An aileron on a survey drone is a hollow wedge: two plane faces meet at the trailing edge, 100 mm behind the hinge line, at an angle of 16.4°. Needed is the upper face, which the control linkage does not cross; it is 1,017 mm long, with ends that follow the line of flight, 5.5° off square to the hinge line. It lands on a wooden nose strip from 10 to 18 mm behind the hinge, on four ribs, on the inner edge of a 3 mm thick lever at mid-length, from 18 to 70 mm behind the hinge, and on the other face's rear edge, and helps to pass up to 1.6 N m from that lever; the aileron swings 20° each way in all weathers, and 80 faces are made a year.

Both faces are plane, so this one needs no forming tool: it is cut by laser from flat ABS sheet, 1.2 mm thick, and painted.

Glued to the nose strip and to the other face, it closes a triangular tube of about 1,160 mm². Half of the 1.6 N m goes each way from the lever, so the shear is 800 / (2 x 1,160 x 1.2) = 0.3 MPa. Thinner sheet would carry that, but it would dent between ribs and lever, some 250 mm apart.

The outline is a parallelogram 90.6 mm wide. It starts 10 mm behind the hinge, so the whole 8 mm land on the strip is glued, and stops 0.3 mm short of the trailing edge's line. The ends slant by 5.5° to lie in the line of flight.

The part in FreeCAD (millimetres):

```python
"""Aileron skin."""

import math

import FreeCAD as App
import Part
from FreeCAD import Vector

SKIN = 1.2
WING_TOP, WING_BOTTOM = (0.21, 0.68, 0.212), (0.23, 0.45, 0.076)
CHORD = 500
PANEL_X = 910
PANEL_SPAN = 1505
TIP_LE = 14
TIP_CHORD = 340
AILERON_HINGE, AILERON_X = 100, (1400, PANEL_X + PANEL_SPAN - 3)

PANEL = ((0, 0, CHORD), (PANEL_SPAN, TIP_LE, TIP_CHORD))


def control(panel, top, bottom, ends):
    (x0, le0, c0), (x1, le1, c1) = panel
    edge = Vector(x1 - x0, le1 + c1 - le0 - c0, 0).normalize()
    upper, lower = (math.atan(s[2] / edge.x) for s in (top, bottom))
    wedge = (upper + lower) / 2
    skew = math.asin(edge.y)
    length = (ends[1] - ends[0]) / edge.x
    return wedge, skew, length


def make_control_skin(chord, wedge, skew, length, bevel):
    """Drawn from the trailing edge forward. The two skins are bonded to each other along that edge."""
    width = (chord - bevel) / math.cos(wedge)

    def along(ahead):
        return (chord - ahead * math.cos(wedge)) * math.tan(skew)

    points = [
        Vector(way * length / 2 + along(ahead), -ahead, -SKIN / 2)
        for way, ahead in ((-1, width), (1, width), (1, 0.3), (-1, 0.3))
    ]
    profile = Part.Face(Part.makePolygon(points + points[:1]))
    return profile.extrude(Vector(0, 0, SKIN))


wedge, skew, length = control(PANEL, WING_TOP, WING_BOTTOM, [x - PANEL_X for x in AILERON_X])

result = make_control_skin(AILERON_HINGE, wedge, skew, length, bevel=10)
Part.show(result)
```
